We move a 110 g robot by shaking it, and this piece does the shaking. It sits off-centre on the shaft of a small motor turning at about 5,500 rpm, and must pull with at least three times the robot's weight, so 3.3 N or more. Stay under 5 N to spare the motor's bush.

Datum is the shaft axis and the front of the motor can. The shaft is 2 mm, ends 9 mm ahead of the can, and is knurled to 2.06 mm from 3.1 to 6.1 mm. The motor's boss ends at 1.6 mm. Ahead of 3 mm, everything is free out to 40 mm radius.

The motor has 1.5 mN·m at stall and must start with the piece hanging in any position. Children's fingers may touch it, so no sharp corners. It should be bright enough to be seen spinning. 1,000 a year, without tooling.

With 40 mm of free radius, a light plastic can do the job, and laser-cut sheet needs no tool. I choose 3 mm red acetal. Acrylic would cut as well, but could crack on a pressed-in knurl.

The shape is a wedge: a 3 mm radius round the shaft, widening to 16 mm across at its far end, 20 mm out. That puts most of the material where it counts. It weighs 1.0 g, with its centre 10.9 mm off the shaft, so 11 g·mm. At 576 rad/s this pulls with 3.7 N.

Holding it out level takes 0.11 mN·m, far below the motor's stall torque.

The hole is drilled and reamed to 1.98 mm after cutting, since the grip on the 2.06 mm knurl depends on it. The sheet's 3 mm matches the knurl's length. The far corners are rounded to 2 mm for fingers.

The model, in CadQuery:

```python
"""Weight, from the shaft axis and its face towards the motor, which stands 3.1 mm ahead of the can; z points away from the motor."""

import math
import cadquery as cq

SHEET = 3  # acetal
WEIGHT_NOSE_R = 3
WEIGHT_L = 20
WEIGHT_W = 16
WEIGHT_ROUND = 2
WEIGHT_BORE = 1.98  # pressed on the knurl of the 130 motor's 2 mm shaft

corner = cq.Vector(WEIGHT_W / 2 - WEIGHT_ROUND, WEIGHT_ROUND - WEIGHT_L)
flank = math.atan2(corner.y, corner.x) + math.acos((WEIGHT_NOSE_R - WEIGHT_ROUND) / corner.Length)
normal = cq.Vector(math.cos(flank), math.sin(flank))
middle = (flank - math.pi / 2) / 2

nose = normal * WEIGHT_NOSE_R
heel = corner + normal * WEIGHT_ROUND
heel_mid = corner + cq.Vector(math.cos(middle), math.sin(middle)) * WEIGHT_ROUND

weight = (
    cq.Workplane("XY")
    .moveTo(corner.x, -WEIGHT_L)
    .threePointArc((heel_mid.x, heel_mid.y), (heel.x, heel.y))
    .lineTo(nose.x, nose.y)
    .threePointArc((0, WEIGHT_NOSE_R), (-nose.x, nose.y))
    .lineTo(-heel.x, heel.y)
    .threePointArc((-heel_mid.x, heel_mid.y), (-corner.x, -WEIGHT_L))
    .close()
    .extrude(SHEET)
    .faces(">Z")
    .workplane(origin=(0, 0, SHEET))
    .hole(WEIGHT_BORE)
)

result = weight
```
